Please design the vertical post at the rear of a drain machine's cart. There is one on each side, so 4,000 a year. Take z up from the floor and y forward from the post's centre line.

- A floor rail, a 25 mm round tube along y with its axis at z = 47, carries the post, which is welded on top of it.
- Two bracket cheeks 25.2 mm apart straddle its foot and are welded to it.
- A sloping brace, 25 mm tube, arrives horizontally from the front at z = 428 and is welded on.
- The handle's leg, also 25 mm tube, runs parallel at y = -25. Two M8 bolts along y, at z = 324 and 398, hold it.

Lifting the machine by its handle puts 175 N upward through those bolts. It lives wet and gets knocked about. A push-in plug closes the top.

The cheeks and the weld joints call for a 25 mm round section, so I use S235 tube with a 1.5 mm wall. It is sawn, then coped and drilled in one jig, and powder coated with the welded frame.

The handle's pull acts 25 mm off centre: 175 N × 25 mm is 4.4 N m. Even at a 9 mm bolt hole that gives under 20 MPa, so a thicker wall would only add weight.

The foot is cut to a 25 mm saddle that sits on the rail. The tube starts 6 mm above the rail's axis, which leaves blunt lips to weld where a full saddle would run out to thin points. The top is at z = 450, 9.5 mm above the brace, so there is room for a weld all round. The holes go straight through, so the same piece fits left and right.

The part in CadQuery (millimetres):

```python
"""Upright."""

import cadquery as cq

TUBE = 25
TUBE_WALL = 1.5
COPE = 6  # a coped tube is cut this far short of the other's axis
RAIL_Z = 47
UPRIGHT_TOP = 450
HANDLE_BOLT_Z = (324, 398)
M8_CLEAR = 9

upright = (
    cq.Workplane("XY", origin=(0, 0, RAIL_Z + COPE))
    .circle(TUBE / 2)
    .circle(TUBE / 2 - TUBE_WALL)
    .extrude(UPRIGHT_TOP - RAIL_Z - COPE)
)

rail = (
    cq.Workplane("XZ")
    .center(0, RAIL_Z)
    .circle(TUBE / 2)
    .extrude(TUBE, both=True)
)
handle_bolts = (
    cq.Workplane("XZ")
    .pushPoints([(0, z) for z in HANDLE_BOLT_Z])
    .circle(M8_CLEAR / 2)
    .extrude(TUBE, both=True)
)

result = upright.cut(rail).cut(handle_bolts)
```
